- Two of these close the ends of a table slide. They hold its top cover and stop the table if it overruns.
- Datum: the slide's centre line; heights from the rail seat (mm).
- Bed end: M4 threads 44.75 either side, height 19.
- Cover end: M3 threads 56 either side, height 38.5. The cover is 119 wide and its top is at 42. Only these two plates hold it.
- Base panels end at height 12 just below.
- Rubber buffers, 10 across, strike the inner face 45 either side, height 29. The laden table at 500 mm/s gives 1.1 kN for the pair.
- The table's underside passes over at height 46. At the front, the two cheeks that carry the table also pass beside the plate, 61 either side and from height 24 up.
- Bare to glue, solvent and hands.
- 600 a year.

The stop load decides this plate. Each buffer brings 550 N to a point 10 mm above an M4 screw. The M3 screw 9.5 mm higher up is no firm support: it pulls on the cover, which can only pass the load to the other end plate and bend that one. So its help isn't counted.

The plate bends about the M4 screw with 550 x 10 = 5,500 N mm. If only a 15 mm wide strip works, a thickness of 3 mm would bring the stress to 5,500 / (15 x 3² / 6) = 244 MPa, over the yield of stainless 304 at 205 to 230 MPa, and a hard stop could leave the plate bent. So it is 4 mm thick, which brings 5,500 / (15 x 4² / 6) = 138 MPa. The inner face stays where the buffers meet it, and the thickness goes outward.

That steel also needs no coat that buffers or solvent could damage.

The outline is a plain rectangle, 119 x 29 mm. It ends flush with the cover's top and sides, and 1 mm above the base panels. It is cut by laser, and the holes close to the corners are drilled.

The part in FreeCAD (millimetres):

```python
"""End plate of the table slide, drawn lying flat: Y is the height above the rail seat, and Z runs outward from the bed's end."""

import FreeCAD as App
import Part
from FreeCAD import Vector

BED_PORT = (44.75, 19)
Y_COVER_HALF = 59.5
Y_COVER_TOP = 42
Y_BEAD = 7
Y_END_LOW, Y_END_T = 13, 4  # the buffers bend the plate about its M4 screws
DOWN = Vector(0, 0, -1)
CLEARANCE = {3: 3.4, 4: 4.5}


def clear(size, at, along, depth):
    return [Part.makeCylinder(CLEARANCE[size] / 2, depth, Vector(*p), along) for p in at]


def oblong(x0, x1, y0, y1, r, height):
    box = Part.makeBox(x1 - x0, y1 - y0, height, Vector(x0, y0, 0))
    corners = [e for e in box.Edges if abs(e.Vertexes[0].Z - e.Vertexes[-1].Z) > height / 2]
    return box.makeFillet(r, corners)


Y_COVER_PORTS = [(s * (Y_COVER_HALF - Y_BEAD / 2), Y_COVER_TOP - Y_BEAD / 2) for s in (-1, 1)]
Y_END_HOLES = {"bed": clear(4, [(s * BED_PORT[0], BED_PORT[1], Y_END_T) for s in (-1, 1)], DOWN, Y_END_T),
               "cover": clear(3, [(v, w, Y_END_T) for v, w in Y_COVER_PORTS], DOWN, Y_END_T)}


def make_y_end_plate():
    plate = oblong(-Y_COVER_HALF, Y_COVER_HALF, Y_END_LOW, Y_COVER_TOP, 1, Y_END_T)
    return plate.cut(Y_END_HOLES["bed"] + Y_END_HOLES["cover"])


result = make_y_end_plate()
Part.show(result)
```
